- The stem of a process valve is sealed by soft graphite rings in a bored box. This part lies under them and keeps them from being squeezed down along the stem.
- Box: 28 mm bore, 27.5 mm deep, with a flat floor. A 20 mm hole goes on through the floor.
- Stem: 17.95 mm, guided by bushes elsewhere; it turns 90° and must not rub here.
- Packing: four rings 18 × 28 × 5 mm, each pressed to 4 mm by a gland from above. The gland's nose should enter the box before it starts to press.
- Fluid: water, steam or light oil, up to 200 °C; 24 bar in the shell test.
- Number: 3,000 a year.

Without this ring, the graphite would face a gap of (20 − 17.95) / 2 = 1 mm round the stem and creep into it as the gland is tightened. A bore of 18.5 mm cuts the gap to less than 0.3 mm, and still leaves the stem free.

The outside is 27.8 mm, so the ring drops to the floor of the 28 mm box with 0.1 mm a side.

It is 3 mm thick. Only 0.75 mm of it overhangs the hole in the floor, so it hardly bends. With 20 mm of new packing on top, 4.5 mm of the box is left to guide the gland.

A flat ring with no steps can be laser cut from sheet, which is quicker than turning. It is tumbled afterwards, as a burr would score the stem. 316 stands the hot fluids.

The model, in CadQuery:

```python
"""Packing seat."""

import cadquery as cq

PACK_D = 28
PACK_SEAT_T = 3
GLAND_D = PACK_D - 0.2
GLAND_BORE = 18.5

bore = GLAND_BORE
d = GLAND_D
length = PACK_SEAT_T

result = cq.Workplane("XY").circle(d / 2).circle(bore / 2).extrude(length)
```
